This bin lifts out with 430 ml of dust and 210 ml of water, both visible. 100,000 a year.

Datum: floor under the robot's centre; x right, y forward, z up.
- Well: x ±100 (±98.6 at a rib on each side, to z 28), y −31 (−23.7 in notches at the door's hinges), rear radius 132.5 to z 28, 136 above (137.5 at latch). Supports: z 13 left, z 19 right of x 48.
- Fan housing: x ±33.2, behind y −66.8, to z 44.8; 3 mm gasket, 30 mm inlet at (0, −100).
- Front duct: 57 x 14, centre z 31.
- Filter 62 x 50 x 10 with 3 mm foam collar: (0, −96), from z 54.
- 7 mm water valve: (84, −58).
- Welded tank cover: z 68.9 to 70.5.
- Door: underside z 72.5; pins 2 x 12 at x −66 and 6, y −28.1, z 70.5; latch catches at z 59.5, radius 135.6, −103°.
- Magnets 6 x 3: (±62, −102), partners at z 14.8.

One clear ABS moulding holds both. A partition near x 39 parts them: water on the right, dust on the left and over the fan. It is 1.6 mm thick at the rim and, with draft on both faces, 2.6 mm at the tank's floor; beside the fan's bay it is 2.2 mm. The other walls are 1.6 mm, with 0.6 degrees of draft so that this deep box leaves its core.

The fan's bay is cut out of the underside up to z 47, which squeezes the gasket from 3 to 2.2 mm. The tank's floor is raised to z 19, on its own supports. Inside, the tank measures about 4,360 mm² by 48 mm, or 210 ml.

The filter stands on four ribs in a frame that leaves 2.2 mm round it. The foam collar, squeezed from 3 mm, seals and holds it while the bin is tipped.

In front, the inlet is 56 x 13 mm, just smaller than the duct. Two forks carry the door's pins, and a keeper at the back takes its latch. The magnets sit in seats open below, with 0.2 mm to their partners.

Slides form the inlet and the pin holes; the rest draws vertically.

The part in build123d (millimetres):

```python
"""Bin. 430 ml of dust on the left and over the fan, 210 ml of water on the right."""

import math
from collections import namedtuple
from build123d import *

THIN_WALL = 1.6
RIB = 1.3
DRAFT, DEEP_DRAFT, SHUT_OFF = 1, 0.6, 3  # the last is for faces on which a mould's halves shut
CORNER, RIB_ROOT = 0.8, 0.5  # inside radii: between walls, and at ribs and bosses
BARB_RAMP = 60
SQUARE = 90
Hook = namedtuple("Hook", "reach through width thick ramp tail", defaults=(8, 1.2, BARB_RAMP, 2.9))  # root to barb; the plate that it stands on; its arm; its barb; barb to tip
PIN_SEAT = 1.95
MAGNET_D, MAGNET_THICK, MAGNET_BOSS = 6, 3, 9


def both(*points):
    """Each point on the right, then its twin on the left."""
    return [(side * x, y) for x, y in points for side in (1, -1)]


def polar(radius, angle, x=0, y=0):
    return x + radius * math.cos(math.radians(angle)), y + radius * math.sin(math.radians(angle))


THROAT_HALF = 28.5
THROAT_Z = 31
THROAT_HEIGHT = 14
KEEPER_CHEEK = 1.5
BIN_HALF, BIN_FRONT_Y, BIN_R, BIN_FOOT_Z, BIN_TOP_Z = 99, -32, 133, 13, 70.5
BAY_HALF, BAY_FRONT_Y, BAY_Z, TANK_FOOT_Z = 38, -65.5, 47, 19
FILTER_HALF = 31
FILTER_Y = -96
FILTER_LENGTH = 50
FILTER_Z = 54
DOOR_Z = BIN_TOP_Z + 2
BIN_MAGNETS = both((62, -102))
BIN_MAGNET_Z = 15
DOOR_HINGE_XS = (-66, 6)
DOOR_HINGE_Y = BIN_FRONT_Y + 3.9
KNUCKLE_R = 2.6
KNUCKLE_WIDTH = 7.5
DOOR_PIN = 12
DOOR_LATCH, DOOR_LATCH_R, DOOR_LATCH_ANGLE = Hook(13, THIN_WALL, 16, ramp=SQUARE, tail=5.5), BIN_R + 2.6, -103
DOOR_LATCH_AT = (*polar(DOOR_LATCH_R, DOOR_LATCH_ANGLE), DOOR_LATCH_ANGLE)
TANK_TOP_Z = BIN_TOP_Z - THIN_WALL
FILTER_SEAL_GAP = 2.2
FAN_Y = -100
FAN_INLET = 30
WATER_Y = -58
VALVE_X = 84


def rect(x0, x1, y0, y1, radius=0):
    with BuildSketch() as sketch:
        with Locations(((x0 + x1) / 2, (y0 + y1) / 2)):
            RectangleRounded(abs(x1 - x0), abs(y1 - y0), radius) if radius else Rectangle(abs(x1 - x0), abs(y1 - y0))
    return sketch.sketch


def centred(width, height, radius=0, at=(0, 0)):
    return rect(at[0] - width / 2, at[0] + width / 2, at[1] - height / 2, at[1] + height / 2, radius)


def disc(radius, at=(0, 0)):
    with BuildSketch() as sketch:
        with Locations(at):
            Circle(radius)
    return sketch.sketch


def polygon(points, radius=0):
    area = sum(a[0] * b[1] - a[1] * b[0] for a, b in zip(points, [*points[1:], points[0]]))
    with BuildSketch() as sketch:
        Polygon(*(points if area > 0 else points[::-1]), align=None)
        if radius:
            fillet(sketch.vertices(), radius)
    return sketch.sketch


def rounded(outline, radius):
    with BuildSketch() as sketch:
        add(outline)
        fillet(sketch.vertices(), radius)
    return sketch.sketch


def rounded_at(outline, end, radius):
    """The outline with the corners of its left end (0) or its right end (-1) rounded."""
    with BuildSketch() as sketch:
        add(outline)
        if radius:
            fillet(sketch.vertices().group_by(Axis.X)[end], radius)
    return sketch.sketch


def prism(outline, z0, z1, draft=DRAFT, on=Plane.XY):
    """A body that has the outline's size at z0 and narrows toward z1 by the draft (or widens, if that is negative)."""
    way = math.copysign(1, z1 - z0)
    bodies = []
    for face in outline.faces():
        body = Solid.extrude(face, (0, 0, z1 - z0))
        if draft:
            sides = [side for side in body.faces() if abs(side.normal_at().Z) < 0.5]
            body = body.draft(sides, Plane(origin=(0, 0, 0), z_dir=(0, 0, way)), draft)
        bodies.append(body.moved(on.location * Pos(0, 0, z0)))
    return bodies[0] if len(bodies) == 1 else Part(bodies)


def peg(at, diameter, z0, z1, draft=0, on=Plane.XY):
    base = Plane(origin=(*at, z0), x_dir=(1, 0, 0), z_dir=(0, 0, z1 - z0))
    height, radius = abs(z1 - z0), diameter / 2
    body = Solid.make_cone(radius, radius - height * math.tan(math.radians(draft)), height, base) if draft else Solid.make_cylinder(radius, height, base)
    return body.moved(on.location)


def pad(outline, z0, z1, draft=DRAFT, on=Plane.XY):
    add(prism(outline, z0, z1, draft, on))


def pocket(outline, z0, z1, draft=DRAFT, on=Plane.XY):
    add(prism(outline, z0, z1, draft, on), mode=Mode.SUBTRACT)


def bosses(points, diameter, z0, z1, draft=DEEP_DRAFT, on=Plane.XY):
    add([peg(at, diameter, z0, z1, draft, on) for at in points])


def holes(points, diameter, z0, z1, draft=None, on=Plane.XY):
    """Cored from z0; deep ones taper, unless they are fits."""
    draft = DEEP_DRAFT * (abs(z1 - z0) > 3) if draft is None else draft
    add([peg(at, diameter, z0, z1, draft, on) for at in points], mode=Mode.SUBTRACT)


def at_height(edges, z):
    return [edge for edge in edges if all(abs((edge @ place).Z - z) < 0.01 for place in (0, 0.5, 1))]


def blunt(body, z, radius=CORNER):
    """The body with its edges at z rounded."""
    return body.fillet(radius, at_height(body.edges(), z))


def blunt_all(body, open_z, radius=CORNER):
    """The body with all its outside corners rounded, but for those at open_z."""
    edges = inside_corners(body, way=-1)
    return body.fillet(radius, [edge for edge in edges if edge not in at_height(edges, open_z)])


def inside_corners(body, edges=None, way=1):
    """Those of the edges, or of all that it has, at which two faces meet in a sharp inside corner (or an outside one, if way is -1)."""
    edges, normals, corners = set(body.edges() if edges is None else edges), {}, []
    for face in body.faces():
        for edge in (edge for edge in face.edges() if edge in edges):
            normal = face.normal_at(edge @ 0.5)
            if edge in normals and way * normal.cross(edge % 0.5).dot(normals[edge]) > 0.8:
                corners.append(edge)
            normals[edge] = normal
    return corners


def root_fillet(part, z, radius=RIB_ROOT):
    """Rounds the inside corners that the last feature has left at z."""
    fillet(inside_corners(part.part, at_height(part.edges(Select.LAST), z)), radius)


def hook_places(hooks, z, down=False):
    return [Pos(x, y, z) * Rot(0, 0, angle) * Rot(180 * down, 0, 0) for x, y, angle in hooks]


def hook_band(hook, x0, x1, beyond=0):
    """From x0 to x1 along a barb, as wide as the hook with its play and a margin."""
    half = hook.width / 2 + 0.25 + beyond
    return rect(x0, x1, -half, half)


def magnet_seats(points, mouth_z, way):
    holes(points, MAGNET_D + 0.1, mouth_z, mouth_z + way * MAGNET_THICK, 0)


REARWARD = Plane.XZ


def twins(bodies):
    return [twin for body in bodies for twin in (body, body.mirror(Plane.YZ))]


def bin_outline(grow=0):
    return rounded(disc(BIN_R + grow) & rect(-BIN_HALF - grow, BIN_HALF + grow, -150, BIN_FRONT_Y + grow), max(5 + grow, 1))


def throat(grow=0, rise=0, spread=0):
    return centred(2 * (THROAT_HALF + grow + spread), THROAT_HEIGHT + 2 * grow + rise, 2 + grow, (0, THROAT_Z + rise / 2))


def fan_bay(grow=0):
    return prism(rect(-BAY_HALF - grow, BAY_HALF + grow, -150, BAY_FRONT_Y + grow, 3 + grow), BIN_FOOT_Z, BAY_Z + grow, DEEP_DRAFT)


def dust_outline(grow=0, radius=0):
    """radius: of its two corners at the partition, as for the tank."""
    return rounded_at(bin_outline(grow) & rect(-150, BAY_HALF + THIN_WALL + grow, -150, 0), -1, radius)


def tank_outline(grow=0, radius=0):
    return rounded_at(bin_outline(grow) & rect(BAY_HALF - grow, 150, -150, 0), 0, radius)


def bin_inlet(beyond=0):
    return prism(throat(-0.5), -BIN_FRONT_Y + 3, -BIN_FRONT_Y - 1 - beyond, -DRAFT, REARWARD)


def filter_outline(grow=0, radius=0, y=0):
    return centred(2 * (FILTER_HALF + grow), FILTER_LENGTH + 2 * grow, radius, (0, y))


def door_latch(z, down=False):
    return hook_places([DOOR_LATCH_AT], z, down)[0]


def door_pin_holes(diameter, beyond=0):
    """Each is cored from its own side."""
    return [peg((DOOR_HINGE_Y, BIN_TOP_Z), diameter, x - way * DOOR_PIN / 2, x + way * (DOOR_PIN / 2 + beyond), on=Plane.YZ) for x, way in zip(DOOR_HINGE_XS, (-1, 1))]


def keeper_room():
    """Above the keeper of the door's latch, where the wall has a flat."""
    return prism(hook_band(DOOR_LATCH, BIN_R - 0.9 - DOOR_LATCH_R, 1.7, KEEPER_CHEEK + 0.1), DOOR_Z - DOOR_LATCH.reach, BIN_TOP_Z, -SHUT_OFF).moved(door_latch(0))


def tank_cover_room():
    return prism(tank_outline() & rect(BAY_HALF, 150, -150, 0), TANK_TOP_Z, BIN_TOP_Z, 0)


catch_z, wall = DOOR_Z - DOOR_LATCH.reach, BIN_R - DOOR_LATCH_R
with BuildPart() as part:
    pad(bin_outline(), BIN_TOP_Z, BIN_FOOT_Z, DEEP_DRAFT)
    # two forks for the door's hinges, and the keeper of its latch, whose inner face leans as the barb's arc does
    cheek = disc(KNUCKLE_R, (DOOR_HINGE_Y, BIN_TOP_Z)) + polygon([(BIN_FRONT_Y - 1, BIN_TOP_Z), (DOOR_HINGE_Y, BIN_TOP_Z), polar(KNUCKLE_R, -78, DOOR_HINGE_Y, BIN_TOP_Z), (BIN_FRONT_Y - 1, BIN_TOP_Z - 3.7)])
    add([prism(cheek, x + way * (KNUCKLE_WIDTH / 2 + 0.25), x + way * DOOR_PIN / 2, 0, Plane.YZ) for x in DOOR_HINGE_XS for way in (1, -1)])
    add(door_pin_holes(PIN_SEAT), mode=Mode.SUBTRACT)
    keeper = prism(hook_band(DOOR_LATCH, wall - 1, 1.6, KEEPER_CHEEK), catch_z, catch_z + 3, 0) - prism(hook_band(DOOR_LATCH, wall - 2, 0.1), catch_z, catch_z + 3, -7)
    add([keeper.moved(door_latch(0)), keeper_room() & prism(hook_band(DOOR_LATCH, wall - 2, wall + 0.15, 2 * KEEPER_CHEEK), catch_z, BIN_TOP_Z, DEEP_DRAFT).moved(door_latch(0))])
    add(blunt(fan_bay(), BAY_Z), mode=Mode.SUBTRACT)
    pocket(rect(BAY_HALF + 1.4, 110, -150, 0) + rect(BAY_HALF - 2, 110, -150, BAY_FRONT_Y - 6), BIN_FOOT_Z, TANK_FOOT_Z)
    dust = prism(dust_outline(-THIN_WALL, 1.5), BIN_TOP_Z, BIN_FOOT_Z + THIN_WALL, DEEP_DRAFT) - fan_bay(THIN_WALL)
    water = prism(tank_outline(-THIN_WALL, 1.5), BIN_TOP_Z, TANK_FOOT_Z + THIN_WALL, DEEP_DRAFT)
    add([blunt_all(room.solid(), BIN_TOP_Z) for room in (dust, water)], mode=Mode.SUBTRACT)
    add(tank_cover_room(), mode=Mode.SUBTRACT)
    # filter frame, with four ribs for the filter to stand on and the outlet to the fan
    frame_z = FILTER_Z + 6
    pad(filter_outline(FILTER_SEAL_GAP + 1.6, 3, FILTER_Y), BAY_Z + THIN_WALL, frame_z, DEEP_DRAFT)
    pocket(filter_outline(FILTER_SEAL_GAP, 1.5, FILTER_Y), frame_z, BAY_Z + THIN_WALL, DEEP_DRAFT)
    fillet(inside_corners(part.part, at_height(part.edges(), BAY_Z + THIN_WALL)), RIB_ROOT)
    pocket(filter_outline(FILTER_SEAL_GAP + 0.5, 2, FILTER_Y), frame_z, frame_z - 1, 30)
    add(twins([prism(centred(5, RIB + 0.2, at=(FILTER_HALF, FILTER_Y + y)), BAY_Z + THIN_WALL, FILTER_Z, DEEP_DRAFT) for y in (-12, 12)]))
    holes([(0, FAN_Y)], FAN_INLET, BAY_Z, BAY_Z + THIN_WALL)
    holes([(VALVE_X, WATER_Y)], 7, TANK_FOOT_Z, TANK_FOOT_Z + THIN_WALL)
    add(bin_inlet(), mode=Mode.SUBTRACT)
    # magnets, open below: one in a foot under the tank, one in a dome over the chassis' boss
    bosses(BIN_MAGNETS[:1], MAGNET_BOSS, TANK_FOOT_Z, BIN_MAGNET_Z)
    root_fillet(part, TANK_FOOT_Z)
    bosses(BIN_MAGNETS[1:], MAGNET_BOSS + 3.6, BIN_FOOT_Z + THIN_WALL, BIN_MAGNET_Z + THIN_WALL)
    root_fillet(part, BIN_FOOT_Z + THIN_WALL)
    bosses(BIN_MAGNETS[1:], MAGNET_BOSS, BIN_MAGNET_Z + THIN_WALL, BIN_MAGNET_Z + MAGNET_THICK + THIN_WALL)
    holes(BIN_MAGNETS[1:], MAGNET_BOSS + 1, BIN_FOOT_Z, BIN_MAGNET_Z)
    magnet_seats(BIN_MAGNETS, BIN_MAGNET_Z, 1)

result = part.part
```
